- Holds cells, timer and switch in a lantern's underside.
- Datum: centre of the base plate's opening, at its underside. The opening is 72 × 56 mm with 11 mm corners, in 0.4 mm steel. The table is 6 mm below.
- Two AAA cells, up to 10.5 × 44.5 mm, load from below, head to tail. Springs 5 mm long push each with 3.8 N.
- Contacts 0.4 mm thick stand at both ends, 8.7 mm high with an outward lip below. Their 2.6 mm tags, 11.8 mm apart, pass up through the roof.
- The door is 1.5 mm thick and 22.4 mm wide, centred 8 mm forward, from 29.5 mm left to 33.7 mm right. Tongues hook over the left edge; a 12 mm latch grips the right.
- The board is 50 × 14 mm, centred 13.6 mm back, its underside 5.6 mm up, with 2.2 × 6.5 mm tapping screws 42 mm apart. Its switch knob is 2 mm square, moves 2 mm and is worked from below.
- 50,000 a year.

Spring clips, insulation and screw posts in one piece point to moulded ABS with mostly 1.5 mm walls.

The cell bay is 50.1 mm long: cell, compressed spring and two contacts. It is 22.6 mm wide, with a rib between the cells. Slots in the roof pass the contacts' tags, and reliefs in the end walls take their lips.

A 78 × 62 mm flange covers the opening's edge from below, and a low rim locates in it. Two U-shaped clips, 8 mm wide and 1.1 mm thick, snap over the sheet, so the box goes in without screws. Windows in the flange under their barbs let the mould's core form them without side slides.

Two posts carry the board 5.6 mm up. A 5 × 2.8 mm slot gives the switch knob its travel. The flange is 1.5 mm thick, which leaves 4.5 mm to the table.

CAD program (CadQuery, mm):

```python
"""Battery box."""

from math import radians, tan
import cadquery as cq

T = 0.4
PLAY = 0.3  # in painted joints
WALL, DRAFT = 1.5, 1
OPENING, BOX_LIP = (72, 56, 11), 3
CELL_L = 44.3
CELL_PITCH = 11.8
COIL_L = 5
BAY_L, BAY_W, BAY_H, BAY_Y = CELL_L + COIL_L + 2 * T, 22.6, 11, -8
HATCH_FROM = -29.5
HATCH_TO = 34
HATCH_W = 23
CLASP_H = 12
BARB = 0.8
CATCH_GAP = 0.25
BOX_SPRING, DOOR_SPRING = (8, 1.1), (12, 1.6)  # width and thickness of the U springs
CONTACT_H = 8.7
TAG_W = 2.6
BOARD_Y = 13.6
BOARD_Z = 5.6
POST_X = 21
KNOB = (2, 2, 4)
THROW = 2
UP = (True, True, False)


def rounded(length, width, r):
    """A rectangle with rounded corners."""
    return cq.Sketch().rect(length, width).vertices().fillet(r)


def clasp(width, t, catch, tail):
    """A U spring whose barb hooks over an edge at y = 0, z = catch."""
    outside = [(-3.5 - 2 * t, -WALL), (-3.3 - 2 * t, CLASP_H), (-1.5, CLASP_H), (-0.3, catch + 3), (BARB, catch + 0.5), (BARB, catch)]
    inside = [(-0.2, catch), (-0.3, -tail), (-0.2 - t, -tail), (-1.5 - t, CLASP_H - t), (-3.3 - t, CLASP_H - t), (-3.5 - t, -WALL)]
    inner_corners = cq.selectors.BoxSelector((-1, -5 - 2 * t, CLASP_H - t - 0.1), (1, 0, CLASP_H - t + 0.1))
    spring = (
        cq.Workplane("YZ", origin=(-width, 0, 0))
        .polyline(outside + inside).close()
        .extrude(2 * width)
        .faces(">Z").edges("|X").fillet(0.8 + t)
        .edges("|X").edges(inner_corners).fillet(0.8)
    )
    side = [(width / 2 - 0.1, -5), (width / 2, 0), (width / 2 - 0.5, CLASP_H + 1)]
    sides = (
        cq.Workplane("XZ", origin=(0, width, 0))
        .polyline(side + [(-x, z) for x, z in reversed(side)]).close()
        .extrude(2 * width)
    )
    return spring.intersect(sides)


def clasp_windows(width, t):
    """The openings in which the U springs' free legs move."""
    low, high = -3.6 - t, BARB + PLAY
    y = OPENING[1] / 2 + (low + high) / 2
    return (
        cq.Workplane("XY")
        .pushPoints([(0, y), (0, -y)])
        .rect(width + 2.4, high - low)
        .extrude(-WALL)
    )


def bay(wall):
    """The cells' room, grown by wall."""
    grow = 2 * (wall + BAY_H * tan(radians(DRAFT)))
    return (
        cq.Workplane("XY", origin=(0, BAY_Y, 0))
        .placeSketch(rounded(BAY_L + grow, BAY_W + grow, 0.6 + wall))
        .extrude(BAY_H + wall, taper=DRAFT)
    )


length, width, r = OPENING
rim = (
    cq.Workplane("XY")
    .placeSketch(rounded(length - PLAY, width - PLAY, r))
    .extrude(2)
    .cut(cq.Workplane("XY").placeSketch(rounded(length - PLAY - 2.4, width - PLAY - 2.4, r - 1.2)).extrude(2))
    .cut(cq.Workplane("XY").box(BOX_SPRING[0] + 4, width, 2, centered=UP))
    .cut(cq.Workplane("XY", origin=(length / 2, BAY_Y, 0)).box(8, DOOR_SPRING[0] + 4, 2, centered=UP))
)

hatch = (
    cq.Workplane("XY", origin=((HATCH_FROM + HATCH_TO) / 2, BAY_Y, 0))
    .placeSketch(rounded(HATCH_TO - HATCH_FROM, HATCH_W, 0.6))
    .extrude(-WALL)
)
knob_slot = (
    cq.Workplane("XY", origin=(0, BOARD_Y, 0))
    .placeSketch(rounded(KNOB[0] + THROW + 1, KNOB[1] + 0.8, 0.5))
    .extrude(-WALL)
)
plate = (
    cq.Workplane("XY")
    .placeSketch(rounded(length + 2 * BOX_LIP, width + 2 * BOX_LIP, r + BOX_LIP))
    .extrude(-WALL)
    .cut(hatch)
    .cut(clasp_windows(*BOX_SPRING))
    .cut(knob_slot)
)

box = plate.union(rim).union(bay(WALL)).cut(bay(0))

# room for the contacts' lips
box = box.cut(
    cq.Workplane("XY", origin=(0, BAY_Y, 0))
    .box(BAY_L + 3 * WALL, BAY_W - 0.6, BAY_H - CONTACT_H + T, centered=UP)
)

narrowing = 2 * 7 * tan(radians(DRAFT))
rib = (
    cq.Workplane("XY", origin=(0, BAY_Y, BAY_H))
    .rect(36, 1.2)
    .workplane(offset=-7)
    .rect(36 - narrowing, 1.2 - narrowing)
    .loft(ruled=True)
)
box = box.union(rib)

tag_slots = (
    cq.Workplane("XY", origin=(0, BAY_Y, BAY_H))
    .rarray(BAY_L - 1, CELL_PITCH, 2, 2)
    .rect(1, TAG_W + 0.2)
    .extrude(WALL)
)
box = box.cut(tag_slots)

box_clasp = clasp(*BOX_SPRING, T + CATCH_GAP, WALL).translate((0, width / 2, 0))
for a in (0, 180):
    box = box.union(box_clasp.rotate((0, 0, 0), (0, 0, 1), a))

post = (
    cq.Workplane("XZ")
    .polyline([(0.85, 0), (2.5, 0), (2.4, BOARD_Z), (0.85, BOARD_Z)]).close()
    .revolve(360, (0, 0, 0), (0, 1, 0))
)
for x in (-POST_X, POST_X):
    box = box.union(post.translate((x, BOARD_Y, 0)))

result = box
```
